- Holds the top or bottom edge of a door's glass pane from behind.
- Datum: middle of the edge of the glazed opening, which is 360 mm wide.
- The rebate behind the glass is 10 mm high and 380 long, with 9 mm left between the glass and the door's rear face.
- Beads down both sides fill rebates of the same section and meet this one in the corners.
- Behind the rebate's floor lies 58 mm of solid pine rail.
- The pane is toughened glass and breaks if a fastener touches it. It must be replaceable on site with hand tools.
- Seen whenever the door is open.
- Two per door, 120 a year.

A fitter must be able to prise this strip out, so it is pinned and not glued. I saw it from pine, 10 x 9 mm, which fills the rebate and lies flush with the back of the door. The ends are mitred at 45°, from 380 mm at the rebate's floor to 360 at the opening, so no end grain shows in the corners.

Three holes of 1.2 mm, in the middle and 130 mm either side, take 1.4 x 25 brads. They keep the thin strip from splitting. They run parallel to the glass, through the middle of the 9 mm, so a brad stays about 4 mm clear of the pane. Each brad goes 15 mm into the rail.

CAD program (CadQuery, mm):

```python
"""Short bead."""

import cadquery as cq

WIDTH = 600
STOCK = 22  # thickness of face frame and door
FRAME_W = 50
OPEN_W = WIDTH - 2 * FRAME_W
GAP, DOOR_FRAME = 2, 68
DOOR_W = OPEN_W - 2 * GAP
SIGHT_W = DOOR_W - 2 * DOOR_FRAME
LIP = 8
REBATE = 10
GLASS_T = 4
BEDDING = 1
BEAD_T = STOCK - LIP - BEDDING - GLASS_T
BRAD_PILOT = 1.2
BRAD_XS = (-130, 0, 130)

length = SIGHT_W
brads = BRAD_XS

# Strip with both ends mitred at 45 degrees, long toward -y
strip = (
    cq.Workplane("XY")
    .polyline([
        (-length / 2 - REBATE, -REBATE),
        (length / 2 + REBATE, -REBATE),
        (length / 2, 0),
        (-length / 2, 0),
    ])
    .close()
    .extrude(BEAD_T / 2, both=True)
)

strip = (
    strip.copyWorkplane(cq.Workplane("ZX"))
    .pushPoints([(0, x) for x in brads])
    .hole(BRAD_PILOT)
)

result = strip
```
